A limit switch on a ride's crank drive has to be set by hand on the bench, and then stay put for years of shaking. Design what carries it.

The switch is a V3 microswitch, 27.8 x 15.9 x 10.3 mm, fixed by two M3 x 14 screws. With its middle as datum, x along its length toward the lever's free end and y toward the passing cam, the screws are at (-11.1, 5.15) and (11.1, -5.15). It sits on a flat steel bracket with one M5 thread at (-21, 0), for a button-head screw with a 9.5 mm head.

The lever has 3 mm of travel and trips at 1.7, so the switch must move at least 1 mm either way along y. The lever's force is a few newtons. We use 240 a year.

One screw clamps the carrier and a slot gives the setting. The slot runs along y, 5.5 mm wide with 3 mm between its end centres, so the switch moves 1.5 mm each way: half the lever's travel, and more than the 1 mm asked.

The plate is 44 x 20 mm. It runs on 28 mm past the switch's middle at the screw's end, which leaves 2.3 mm between the M5 head and the switch's case, enough to turn the screw with the switch fitted.

It is 5 mm thick because it holds the switch's threads: an M3 x 14 screw passes 10.3 mm of case and has 3.7 mm left for the plate. Laser-cut S235 suits this; only the two M3 holes need tapping afterwards. Tumbling takes off the burrs, and zinc keeps the slot from rusting.

The part in CadQuery (millimetres):

```python
"""Switch plate."""

import cadquery as cq

SWITCH_HOLES = [(-11.1, 5.15), (11.1, -5.15)]
SETTER, SETTER_T, SETTER_SCREW, SETTER_PLAY = [(-28, -10), (16, -10), (16, 10), (-28, 10)], 5, (-21, 0), 1.5  # the plate that it is set by

setter = (
    cq.Workplane("XY")
    .polyline(SETTER)
    .close()
    .extrude(SETTER_T / 2, both=True)
    .edges("|Z")
    .fillet(3)
    .faces(">Z")
    .workplane(origin=(0, 0, 0))
    .pushPoints([SETTER_SCREW])
    .slot2D(2 * SETTER_PLAY + 5.5, 5.5, 90)
    .cutThruAll()
    .faces(">Z")
    .workplane(origin=(0, 0, 0))
    .pushPoints(SWITCH_HOLES)
    .hole(3)
)

result = setter
```
